- Needed: a clamp that holds the upper lip of a rubber bellows against the underside of a mower's floor, tight against hose jets.
- Datum: the bellows' axis at the floor's underside; z up, mm.
- Floor: flat, with eight blind bosses for 4.2 mm screws on radius 80, evenly spaced.
- Bellows: soft lip 0.8 thick, out to radius 75, with a bead 1.3 high and 2.6 wide under it at radius 71.5. Its folds reach radius 64.5.
- The bead wants about 0.5 of squeeze all the way round, and the lip must not be crushed.
- Below, the blade shield rises to z−23.
- Wet grass and fertiliser.
- Yearly need: 100,000.

Even squeeze between screws 61 mm apart is the whole task, so the ring has to be stiff. I mould it in PP-GF30, 3 mm thick, with a bore of 132 mm that clears the folds.

Under the bead's line runs a rib about 2.4 mm wide and 7 mm deep. It makes the section more than ten times as stiff as the flat ring, and it backs the groove, which would otherwise weaken the plate there. The lowest point is then at z−10.8, well above the shield.

The groove is 4 mm wide and 0.8 mm deep, so a 1.3 mm bead is pressed by 0.5 mm and has room to spread sideways.

Each screw passes an ear 12 mm across with a 9 mm pad, 0.8 mm high, that lands on the floor. The pads set the gap to the lip's own thickness, so the screws can be driven tight without crushing it. The parting is flat.

The part in FreeCAD (millimetres):

```python
"""Bellows ring, about the bellows' axis. The floor's underside, the brief's z = 0, lies at z = 110 here."""

import FreeCAD as App
import Part
from FreeCAD import Vector
from math import cos, radians, sin

WALL = 3
CLEAR = 4.6
FLOOR_Z = 110
BELLOWS_R, BELLOWS_SCREW_R, BELLOWS_T = (48, 65), 80, 0.8
BEAD_R = (34, 71.5)
BEAD_GROOVE = (4, 0.8)


def polar(r, angle):
    return r * cos(radians(angle)), r * sin(radians(angle))


def hole(at, d, start, end):
    return Part.makeCylinder(d / 2, end - start, Vector(at[0], at[1], start))


BELLOWS_SCREWS = [polar(BELLOWS_SCREW_R, 22.5 + 45 * k) for k in range(8)]


def bead_groove(r, face):
    wide, deep = BEAD_GROOVE
    return ring(2 * r - wide, 2 * r + wide, face - deep, face)


RING_EAR_D = 12


def make_bellows_ring():
    face, r = FLOOR_Z - BELLOWS_T, BEAD_R[1]
    foot = face - WALL
    clamp = ring(2 * BELLOWS_R[1] + 2, 2 * r + 10, foot, face)
    ears = [hole(at, RING_EAR_D, foot, face) for at in BELLOWS_SCREWS]
    pads = [hole(at, 9, face, FLOOR_Z) for at in BELLOWS_SCREWS]
    # A deep rib backs the groove for the bellows' upper bead
    base = Vector(0, 0, foot - 7)
    rib = Part.makeCone(r + 1.1, r + 1.3, 7, base).cut(Part.makeCone(r - 1.1, r - 1.3, 7, base))
    clamp = clamp.multiFuse(ears + pads + [rib]).removeSplitter()
    clamp = clamp.cut([bead_groove(r, face)] + [hole(at, CLEAR, 100, 112) for at in BELLOWS_SCREWS])
    return clamp.removeSplitter()


def ring(bore, outside, low, high):
    return hole((0, 0), outside, low, high).cut(hole((0, 0), bore, low, high))


result = make_bellows_ring()
Part.show(result)
```
